- The plain pivot of a small camera ball that tilts in a yoke; the ball is driven from its other side.
- Datum: tilt axis, with the outer face of the yoke's cheek as zero, depth inward.
- Bearing 6 × 13 × 5 mm, flush with that face; its inner ring is 8.2 mm across.
- The ball's side begins 6.5 mm in. It has a 6.2 mm hole that ends 11.2 mm in.
- The pivot goes in last, from outside, through the bearing.
- A cover's wall stands 8.5 mm outside the face.
- Load: half of a 0.1 kg ball, about 5 N in a 10 g knock. Slow swings over 110 degrees.
- Dry gas, -20 to 55 °C.
- One per robot, 100 a year.

Because it goes in from outside, the pivot is a headed pin. I turn it from C360 brass bar, which machines easily and doesn't rust in the bearing.

The shank is 6 mm, to suit the bearing, and 11 mm long. It passes the 5 mm ring and the gap behind it, and ends 4.5 mm inside the ball, just short of the hole's floor. The ball's hole is 0.2 mm larger, which leaves room for adhesive, so pin and ball turn together in the bearing. A 0.5 mm chamfer leads the pin in.

The head is 8 mm across and 2 thick. It rests on the inner ring, 8.2 mm across, without touching the outer one, and sets the depth. It stays 6.5 mm clear of the cover.

Five newtons are nothing for a 6 mm pin; the bearing sets its size.

CAD program (CadQuery, mm):

```python
"""Trunnion."""

import cadquery as cq

LEAD_IN = 0.5
TILT_BEARING_D = 6
TRUNNION_L = 11
TRUNNION_COLLAR_D = 8
TRUNNION_HEAD = 2


pin = (
    cq.Workplane("XY")
    .circle(TILT_BEARING_D / 2)
    .extrude(-TRUNNION_L)
    .faces("<Z")
    .chamfer(LEAD_IN)
)
collar = cq.Workplane("XY").circle(TRUNNION_COLLAR_D / 2).extrude(TRUNNION_HEAD)

result = pin.union(collar)
```
